This part lets a robot turn slightly more than once round before its end stop acts. It turns loosely on the base and carries a stop lug.

Datum: the turning axis and the shoulder that the part rests on.
- Hub: 388 mm across, greased. Headroom above the shoulder: 32 mm.
- A steel lug, 165 x 60 and 80 mm high, is welded on top, from radius 270 to 435.
- Buffers 100 mm across stand on both sides of the lug at radius 385, 55 mm above the shoulder. They reach below the lug, so nothing wider than 60 mm may lie between them.
- A dog on the column sweeps past 42 mm above the shoulder and pushes the lug at about radius 299.
- Crash: about 214 kN at the dog and 166 kN at the buffer.
- 100 a year.

The ring must weld to the lug and survive a crash, so it is S355 plate, 30 mm thick. That leaves 2 mm of headroom and 12 mm under the dog. The blank is plasma-cut with about 3 mm left in the bore, which is milled after welding so that weld distortion is cut away. The finished bore, 388.2 mm, runs with 0.1 mm of play a side.

The outside is 436 mm across. From there a web tapers to 60 mm width by radius 330, just before the buffers' edge at 335, and goes on under the whole lug.

The forces at dog and buffer differ by 48 kN, which the hub takes. Bending is worst where the dog pushes. There the plate is 105 mm wide and works together with the lug: 48 kN x 299 mm on a section modulus of 82,000 mm³ gives 175 MPa.

Six 7 mm holes hold the ring down for boring.

CAD program (build123d, mm):

```python
"""Drag ring."""

import math
from collections import namedtuple
from build123d import *

UP, DOWN = (Align.CENTER, Align.CENTER, Align.MIN), (Align.CENTER, Align.CENTER, Align.MAX)
LEAD_IN = 0.8
Holes = namedtuple("Holes", "name at points d depth kind through sink pitch", defaults=("drill", True, None, 0))
Pocket = namedtuple("Pocket", "name at circles height cored seat island", defaults=(0, False, 0))


def polar(radius, angle, x=0, y=0):
    return (x + radius * math.cos(math.radians(angle)), y + radius * math.sin(math.radians(angle)))


def ring(count, radius, start=None):
    return [polar(radius, (180 / count if start is None else start) + 360 * k / count) for k in range(count)]


def disc(radius):
    return [(0, 0, radius)]


def clamping(at, points, depth):
    """Holes by which the ring is screwed to the machine's table"""
    return Holes("clamping holes", at, points, 7, depth)


CENTRE = [(0, 0)]
Buffer = namedtuple("Buffer", "stud thread radius length shore")
BUFFERS = {"Base buffer": Buffer(12, 18, 50, 125, 90), "Shoulder buffer": Buffer(12, 18, 40, 100, 90), "Buffer": Buffer(10, 12, 31.5, 80, 95)}
BUFFER1, BUFFER2, BUFFER3 = BUFFERS.values()
DRAG_SEAT = 194
DRAG_RADIUS = 218
DRAG_THICK = 30
DRAG_LUG = 30
DRAG_REACH = 385
DRAG_WEB, DRAG_TIP = DRAG_REACH - BUFFER1.radius - 5, DRAG_REACH + BUFFER1.radius  # where the ring's web has narrowed to the lug, and where that ends
DRAG_BORE = Pocket("bore", Pos(0, 0, -0.5), disc(DRAG_SEAT + 0.1), DRAG_THICK + 0.5, DRAG_SEAT - 3, True)
DRAG_CUTS = [clamping(Pos(0, 0, DRAG_THICK), ring(6, (DRAG_SEAT + DRAG_RADIUS) / 2), DRAG_THICK), DRAG_BORE]


def tangents(circles):
    """For each circle of a band laid anticlockwise round them all: the angles at which the band meets and leaves it.
    One with a negative radius presses on the band from outside."""
    leave = [
        math.degrees(math.atan2(v - y, u - x) - math.acos((r - s) / math.hypot(u - x, v - y)))
        for (x, y, r), (u, v, s) in zip(circles, circles[1:] + circles[:1])
    ]
    return [(a, a + (b - a) % 360 - 360 * (r < 0)) for a, b, (*_, r) in zip(leave[-1:] + leave[:-1], leave, circles)]


def band(circles):
    """The sketch inside a band laid round circles (x, y, r)."""
    with BuildSketch() as sketch:
        if len(circles) == 1:
            with Locations(circles[0][:2]):
                Circle(circles[0][2])
        else:
            arcs = [[polar(r, t, x, y) for t in (a, (a + b) / 2, b)] for (x, y, r), (a, b) in zip(circles, tangents(circles))]
            with BuildLine():
                for arc, following in zip(arcs, arcs[1:] + arcs[:1]):
                    ThreePointArc(*arc)
                    Line(arc[2], following[0])
            make_face()
    return sketch.sketch


def outline(points):
    """The sketch of a polygon; a third number rounds that corner."""
    with BuildSketch() as sketch:
        with BuildLine():
            Polyline(*[p[:2] for p in points], close=True)
        make_face()
        for x, y, radius in (p for p in points if len(p) > 2):
            fillet(sketch.vertices().sort_by_distance((x, y, 0))[0], radius)
    return sketch.sketch


def raised(sketch, at, height, taper=0, mode=Mode.ADD):
    """Extrudes a sketch from the plane at."""
    return extrude(at * sketch, height, dir=Plane(at).z_dir, taper=taper, mode=mode)


def turned(profile, at=Pos(), mode=Mode.ADD):
    """Revolves a profile (r, z) about the Z of at."""
    return revolve(at * Location(Plane.XZ) * outline(profile), Axis(at.position, Plane(at).z_dir), mode=mode)


def rod(radius, start, end, at=Pos(), points=CENTRE, mode=Mode.ADD):
    with Locations(*[at * Pos(x, y, start) for x, y in points]):
        Cylinder(radius, end - start, align=UP, mode=mode)


def bore(radius, start, end, at=Pos(), points=CENTRE):
    rod(radius, start, end, at, points, Mode.SUBTRACT)


def machine(cuts):
    """Takes pockets and holes out of the piece."""
    for cut in cuts:
        if isinstance(cut, Holes):
            if cut.kind == "tap" and not cut.through:
                bore((cut.d - cut.pitch) / 2, -cut.depth - 2 * cut.pitch, 0, cut.at, cut.points)
            bore(cut.d / 2, -cut.depth - 0.5 * cut.through, 0.5, cut.at, cut.points)
            if cut.sink and cut.sink[1]:
                bore(cut.sink[0] / 2, -cut.sink[1], 0.5, cut.at, cut.points)
            elif cut.sink:
                with Locations(*[cut.at * Pos(x, y) for x, y in cut.points]):
                    Cone(1, cut.sink[0] / 2, cut.sink[0] / 2 - 1, align=DOWN, mode=Mode.SUBTRACT)
        elif cut.island:
            turned([(cut.island, 0), (cut.circles[0][2], 0), (cut.circles[0][2], cut.height), (cut.island, cut.height)], cut.at, Mode.SUBTRACT)
        elif cut.seat:
            r, h = cut.circles[0][2], cut.height
            turned([(0, 0), (r, 0), (r, h - LEAD_IN), (r + LEAD_IN + 0.2, h + 0.2), (0, h + 0.2)], cut.at, Mode.SUBTRACT)
        else:
            raised(band(cut.circles), cut.at, cut.height + 0.2, mode=Mode.SUBTRACT)


def drag_ring_blank():
    with BuildSketch() as blank:
        add(band([(0, 0, DRAG_RADIUS), (DRAG_WEB - 10, 0, DRAG_LUG)]))
        Rectangle(DRAG_TIP, 2 * DRAG_LUG, align=(Align.MIN, Align.CENTER))
        Circle(DRAG_BORE.cored, mode=Mode.SUBTRACT)
    return blank.sketch


sketch = drag_ring_blank()
thickness = DRAG_THICK
cuts = DRAG_CUTS

with BuildPart() as piece:
    raised(sketch, Pos(), thickness)
    machine(cuts)

result = piece.part
```
